This body is the lower half of a motor's 200 V cable plug. Datum: the pad it stands on, z up, x toward the cable.

- Shroud centred at (−2.8, −1.4): 6.5 × 13.3 mm outside, 5.6 high; inside 4.8 × 11.6 with its +x, −y corner cut off, 1.86 mm along each side
- Gasket in the shroud: top at z 1.8 when squeezed
- Pins, 0.6 mm across, from the shroud's middle: (−1, −4.4), (1, −2.3), (−1, −0.2), (1, 1.9), (±1, 4.4)
- Crimped sockets for them: 1.34 mm across, 5.5 long, from z 2.5, put in from above
- M1.6 screws at (3, −7) and (−3, 7), through body and lid
- Lid: bonded on at z 8.6; hollow, so that the wires cross in it from the sockets to the cable; its tongue fills the cable's opening down to the grommet, and its rib at x 8.6, with a 6.4 mm saddle, presses on the jacket from above
- Cable: 7 mm, along x at z 6.6; rubber grommet with 8.8 mm waist and 9.4 mm rim
- Cable pull must not reach the sockets; no finger may touch them
- Room: 22 × 22 mm
- 20,000 a year

All openings face up or down, so the mould needs no slides. The cable's opening in the 1.2 mm front wall is a notch open to the lid's joint.

Glass-filled, flame-retardant PBT insulates the contacts and holds their barbs. Each socket has its own 1.3 mm cell, a 0.04 mm press fit. The cell ends in a wall 0.7 mm thick with a 0.8 mm hole, which passes the pin and keeps a finger out. The cells stand in a block that enters the shroud, with the same corner cut off, so the plug fits one way only.

Behind the front wall is the room for the wires. A rib there has a 6.4 mm saddle for the 7 mm jacket. It ends 1 mm below the cable's axis, so it takes the cable's pull only together with the lid's rib, which presses the jacket into it. The wall's 8.4 mm seat squeezes the grommet by 0.4 mm.

The body is 20 mm long and widens from 18 to 19.2 mm at the cable. It stands on this nose and on a 3.4 mm foot under each screw; the rest is 0.7 mm clear of the pad.

The part in build123d (millimetres):

```python
"""Power plug body. Stands on its nose and on a foot under each screw."""

from math import radians, sqrt, tan
from build123d import *

LEAD = 0.3  # lead-in at the mouth of the shroud's pocket
PIN_DRAFT = 1.2
DRAFT = 1  # mouldings
SHROUD_T = 0.85
SHROUD_FLOOR = 0.8
SHROUD_PLAY = 0.1
POCKET_H = 5.8
GASKET_GAP = 1
BLOCK_Z, BLOCK_TOP = SHROUD_FLOOR + GASKET_GAP, 8.6
BLOCK_R, BLOCK_KEY, BLOCK_LEAD = 0.6, 1.8, 0.2
CONTACT_D = 1.3
CONTACT_L = 5.5
MOUTH_D, MOUTH_T = 0.8, 0.7  # the wall that keeps a finger from a socket
POWER_L, POWER_W, POWER_R, POWER_LIFT = 14, 18, 1.5, 0.7
POWER_SEAM = 8.6
NOSE_FROM, NOSE_TO, NOSE_W, NOSE_R = 6, 13, 19.2, 3
LOCK_AT = (3, -7)
LOCK_NOTCH_R = 1.9
LOCKS = [LOCK_AT, (-LOCK_AT[0], -LOCK_AT[1])]
LOCK_HOLE = 1.8
FOOT_D = 3.4
POWER_CABLE_H = 6.6
GROMMET_SEAT_D = 8.4
CLAMP_X, CLAMP_T, CLAMP_D = 8.6, 1.2, 6.4  # the ribs that grip the jacket
POWER_BLOCK, POWER_BLOCK_AT = (4.6, 11.4), (-2.8, -1.4)  # the contact block's size from above, and its middle
POWER_WALL = 1.2
WIRE_ROOM_X = 1.7
PHASE_PINS = [(-1, -4.4), (1, -2.3), (-1, -0.2)]  # from the block's middle
BRAKE_PINS, EARTH_PIN = [(-1, 4.4), (1, 4.4)], (1, 1.9)
POWER_PINS = [*PHASE_PINS, *BRAKE_PINS, EARTH_PIN]
UP = (Align.CENTER, Align.CENTER, Align.MIN)
ALONG = (0, 90, 0)


def lean(height, angle=DRAFT):
    """What a drafted wall gives way over its height."""
    return height * tan(radians(angle))


def section(*points):
    """Half of a turned section, from (radius, z) points; a third number rounds that corner."""
    with BuildSketch(Plane.XZ) as half:
        Polygon(*[point[:2] for point in points], align=None)
        for r, z, corner in (point for point in points if len(point) == 3):
            fillet(half.vertices().sort_by_distance((r, z))[0], corner)
    return half.sketch


def cored_hole(d, z_narrow, z_wide, draft=PIN_DRAFT):
    """What a tapered core pin leaves: d at its tip."""
    wide = d / 2 + lean(abs(z_wide - z_narrow), draft)
    return revolve(section((0, z_narrow), (d / 2, z_narrow), (wide, z_wide), (0, z_wide)), Axis.Z, mode=Mode.PRIVATE)


def block_outline(block, grow=0):
    """A contact block from above; its cut corner is the key."""
    x, y, key = block[0] / 2 + grow, block[1] / 2 + grow, BLOCK_KEY + grow * (2 - sqrt(2))
    with BuildSketch() as shape:
        Polygon((x, y), (-x, y), (-x, -y), (x - key, -y), (x, key - y), align=None)
        fillet(shape.vertices(), BLOCK_R + grow)
    return shape.sketch


def shroud_outline(block, grow=0):
    wall = SHROUD_PLAY + SHROUD_T + grow
    with BuildSketch() as shape:
        RectangleRounded(block[0] + 2 * wall, block[1] + 2 * wall, BLOCK_R + wall)
    return shape.sketch


def shroud_pocket(block, mouth, roof):
    """The room in a plug that takes the shroud, with a lead-in at its mouth."""
    with BuildPart() as pocket:
        extrude(shroud_outline(block, SHROUD_PLAY), roof, taper=DRAFT / 2)
        with BuildSketch(Plane.XY.offset(mouth)) as rim:
            add(shroud_outline(block, SHROUD_PLAY + LEAD))
        extrude(amount=2 * LEAD, taper=45)
        extrude(rim.sketch, -POWER_LIFT)
    return pocket.part


def contact_block(block):
    """The part of a plug that enters the shroud."""
    with BuildPart() as part:
        with BuildSketch(Plane.XY.offset(BLOCK_Z)):
            add(block_outline(block))
        extrude(amount=POCKET_H - BLOCK_Z, taper=-DRAFT / 2)
        chamfer(part.edges().group_by(Axis.Z)[0], BLOCK_LEAD)
    return part.part


def contact_cell(length):
    """The cell of one socket, from its funnel in the mating face up."""
    mouth, cell = MOUTH_D / 2, CONTACT_D / 2
    return revolve(section((0, 0), (cell, 0), (mouth, cell - mouth), (mouth, MOUTH_T), (cell, MOUTH_T), (cell, MOUTH_T + CONTACT_L),
                           (cell + 0.08, length), (0, length)), Axis.Z, mode=Mode.PRIVATE)


def power_outline(inset=0):
    """The power plug from above: the contact part and the wider nose that holds the cable."""
    with BuildSketch() as shape:
        with Locations(((NOSE_FROM + NOSE_R) / 2 - POWER_L / 4, 0)):
            RectangleRounded(POWER_L / 2 + NOSE_FROM + NOSE_R - 2 * inset, POWER_W - 2 * inset, max(POWER_R - inset, 0.6))
        with Locations(((NOSE_FROM + NOSE_TO) / 2, 0)):
            RectangleRounded(NOSE_TO - NOSE_FROM - 2 * inset, NOSE_W - 2 * inset, NOSE_R - inset)
    return shape.sketch


def power_room(grow=0):
    """The room for the wires, before the contact block and round the column of the front lock screw."""
    with BuildSketch() as shape:
        with Locations(((WIRE_ROOM_X + NOSE_TO - POWER_WALL) / 2, 0)):
            RectangleRounded(NOSE_TO - POWER_WALL - WIRE_ROOM_X + 2 * grow, POWER_W - 2 * POWER_WALL + 2 * grow, NOSE_R - 1 + grow)
        with Locations((LOCK_AT[0] - LOCK_NOTCH_R, LOCK_AT[1] - LOCK_NOTCH_R)):
            RectangleRounded(4 * LOCK_NOTCH_R - 2 * grow, 4 * LOCK_NOTCH_R - 2 * grow, LOCK_NOTCH_R - grow, mode=Mode.SUBTRACT)
    return shape.sketch


def cable_notch(grow=0):
    """The opening in the plug's front wall, across x, from the cable's axis up to the seam; the lid's tongue fills it."""
    half, high = GROMMET_SEAT_D / 2 + 1 + grow, POWER_SEAM - POWER_CABLE_H
    with BuildSketch(Plane.YZ.offset(NOSE_TO - POWER_WALL - 0.5)) as shape:
        with Locations((0, POWER_CABLE_H)):
            Polygon((-half, 0), (half, 0), (half + lean(high, 5), high), (-half - lean(high, 5), high), align=None)
    return shape.sketch


def grommet_seat(length=2 * POWER_WALL):
    """The hole in the front wall that squeezes the grommet."""
    with BuildPart() as seat:
        with Locations(Location((NOSE_TO - POWER_WALL - 0.5, 0, POWER_CABLE_H), ALONG)):
            Cylinder(GROMMET_SEAT_D / 2, length, align=UP)
    return seat.part


def cable_rib(root, tip):
    """Takes the cable's pull off the contacts: one stands in the body, and one hangs in the lid."""
    with BuildPart() as rib:
        with BuildSketch(Plane.XY.offset(root)):
            with Locations((CLAMP_X, 0)):
                Rectangle(CLAMP_T, GROMMET_SEAT_D)
        extrude(amount=tip - root, taper=DRAFT)
        with Locations(Location((CLAMP_X, 0, POWER_CABLE_H), ALONG)):
            Cylinder(CLAMP_D / 2, 2 * CLAMP_T, mode=Mode.SUBTRACT)
    return rib.part


floor = POWER_LIFT + POWER_WALL
with BuildPart() as plug:
    with BuildSketch(Plane.XY.offset(POWER_SEAM)):
        add(power_outline())
    extrude(amount=-POWER_SEAM, taper=DRAFT / 2)
    with Locations((NOSE_FROM - 1, 0)):
        Box(POWER_L, NOSE_W, POWER_LIFT, align=(Align.MAX, Align.CENTER, Align.MIN), mode=Mode.SUBTRACT)
    with Locations(*LOCKS):
        Cylinder(FOOT_D / 2, POWER_LIFT, align=UP)
    with BuildSketch(Plane.XY.offset(POWER_SEAM)):
        add(power_room())
    extrude(amount=floor - POWER_SEAM, taper=DRAFT / 2, mode=Mode.SUBTRACT)
    add(cable_rib(floor, POWER_CABLE_H - 1))
    extrude(cable_notch(), 2 * POWER_WALL, mode=Mode.SUBTRACT)
    add(grommet_seat(), mode=Mode.SUBTRACT)
    with Locations(POWER_BLOCK_AT):
        add(shroud_pocket(POWER_BLOCK, POWER_LIFT, POCKET_H), mode=Mode.SUBTRACT)
        add(contact_block(POWER_BLOCK))
        with Locations(*[(*xy, BLOCK_Z) for xy in POWER_PINS]):
            add(contact_cell(BLOCK_TOP - BLOCK_Z), mode=Mode.SUBTRACT)
    with Locations(*LOCKS):
        add(cored_hole(LOCK_HOLE, POWER_SEAM, 0, DRAFT / 2), mode=Mode.SUBTRACT)

result = plug.part
```
